The most heavily loaded pinion of a servo hangs below its own wheel and drives the output gear. Measure heights from the underside of that wheel.

- Output gear: brass, 34 teeth, module 0.5, shift -0.3, 11.5 mm away, from z -4.5 to -0.6. The ratio is 2.83.
- Its own wheel: steel, 2 mm thick, z 0 to 2, with room for a joint up to 6.3 mm across.
- Inside: a bronze bush, 2.97 mm outside and 6.4 long, which turns on a fixed pin and must not be squeezed.
- Below: the end of another gear at z -4.45.
- Alongside: a hub of radius 4.7 mm turns 9 mm away.

The teeth carry 112 N and the shaft 0.38 N m at stall, with knocks from outside. Grease is present. Make 50,000 a year.

Twelve teeth of module 0.5 follow from the ratio and centres. A profile shift of +0.3 removes the undercut and makes the pinion 7.25 mm across, which clears the hub by about 0.7 mm.

The teeth are 4.4 mm long, as far down as the gear below allows, so that nearly the whole face of the output gear is used. At the root they see about 112 / (3.8 x 0.5 x 0.33) = 180 MPa. Tempered 42CrMo4 at about 30 HRC has plenty in hand for knocks, and can be turned and hobbed as delivered.

The bore is 3 mm, 0.03 over the bush. That gap is for adhesive, since a press would close the thin bush on to its pin. It leaves 1 mm of steel under the teeth.

Above z 0 the same teeth run on for 2 mm, turned down to 6.34 mm. They are pressed into matching slots in the wheel, 6.3 mm across, and carry the torque as twelve keys. The 0.04 mm of interference holds the wheel on.

CAD program (CadQuery, mm):

```python
"""Third pinion."""

import math
import cadquery as cq

PLAY = 0.05  # between the pinion and the gear below
MESH_4 = (0.5, 12, 34, 0.3, 0.015)  # module, pinion teeth, wheel teeth, profile shift, backlash off each tooth
PRESSURE_ANGLE = 20
TIP_CUT = 0.025  # off the tips of the teeth
GEAR_CHAMFER = 0.1
PRESS = 0.02
WHEEL_1_Z, WHEEL_1_H, PINION_1_H = 28.05, 0.9, 2.2
WHEEL_3_Z, WHEEL_3_H = 35.6, 2
BUSH_D = 3
SEAT_3 = (MESH_4, 5.5, 6.3, 180 / MESH_4[1], 2 * PRESS)
PINION_3_H = WHEEL_3_Z - (WHEEL_1_Z + WHEEL_1_H + PINION_1_H + PLAY)


def turned(points):
    """A half section of (diameter, z), revolved about z."""
    half = cq.Workplane("XZ").polyline([(d / 2, z) for d, z in points]).close()
    return half.revolve(360, (0, 0, 0), (0, 1, 0))


def pinion_of(mesh):
    return mesh[0], mesh[1], mesh[3], mesh[4]


def tip_d(module, teeth, shift, _):
    return module * (teeth + 2 + 2 * shift) - 2 * TIP_CUT


def half_tooth(module, teeth, shift, backlash, r):
    """Half the angle that an involute tooth spans at radius r."""
    pressure, pitch_r = math.radians(PRESSURE_ANGLE), module * teeth / 2
    involute = lambda radius: math.tan(a := math.acos(min(pitch_r * math.cos(pressure) / radius, 1))) - a
    tooth = module * (math.pi / 2 + 2 * shift * math.tan(pressure)) - backlash
    return tooth / (2 * pitch_r) + involute(pitch_r) - involute(r)


def tooth_gaps(module, teeth, shift, backlash, z0, z1):
    """Involute tooth gaps from z0 to z1; a tooth points along +x."""
    root_r, out_r = module * (teeth / 2 + shift - 1.25), tip_d(module, teeth, shift, backlash) / 2 + 0.02
    half_gap = lambda r: math.pi / teeth - half_tooth(module, teeth, shift, backlash, r)
    polar = lambda r, side: (r * math.cos(half_gap(r)), side * r * math.sin(half_gap(r)))
    foot_r = root_r + module / 4
    radii = [foot_r + (out_r - foot_r) * k / 5 for k in range(6)]
    gap = (
        cq.Workplane("XY", origin=(0, 0, z0))
        .spline([polar(r, 1) for r in reversed(radii)])
        .threePointArc((root_r, 0), polar(foot_r, -1))
        .spline([polar(r, -1) for r in radii])
        .lineTo(out_r + module, 0)
        .close()
        .extrude(z1 - z0)
        .val()
    )
    return cq.Workplane("XY").polarArray(0, 180 / teeth, 360, teeth).eachpoint(lambda loc: gap.moved(loc))


def pinion_outline(seat, height, seat_l):
    """The teeth stand below z = 0, their stubs above."""
    d, stubs_d, c = tip_d(*pinion_of(seat[0])), seat[2] + seat[4], GEAR_CHAMFER
    return [(d - 2 * c, -height), (d, c - height), (d, 0), (stubs_d, 0), (stubs_d, seat_l - c), (stubs_d - 2 * c, seat_l)]


def pinion(seat, height, seat_l, bore_d):
    gear = turned([(bore_d, -height), *pinion_outline(seat, height, seat_l), (bore_d + 2 * GEAR_CHAMFER, seat_l), (bore_d, seat_l - GEAR_CHAMFER)])
    return gear.cut(tooth_gaps(*pinion_of(seat[0]), -height, seat_l))


PINION_3 = (SEAT_3, PINION_3_H, WHEEL_3_H, BUSH_D)

result = pinion(*PINION_3)
```
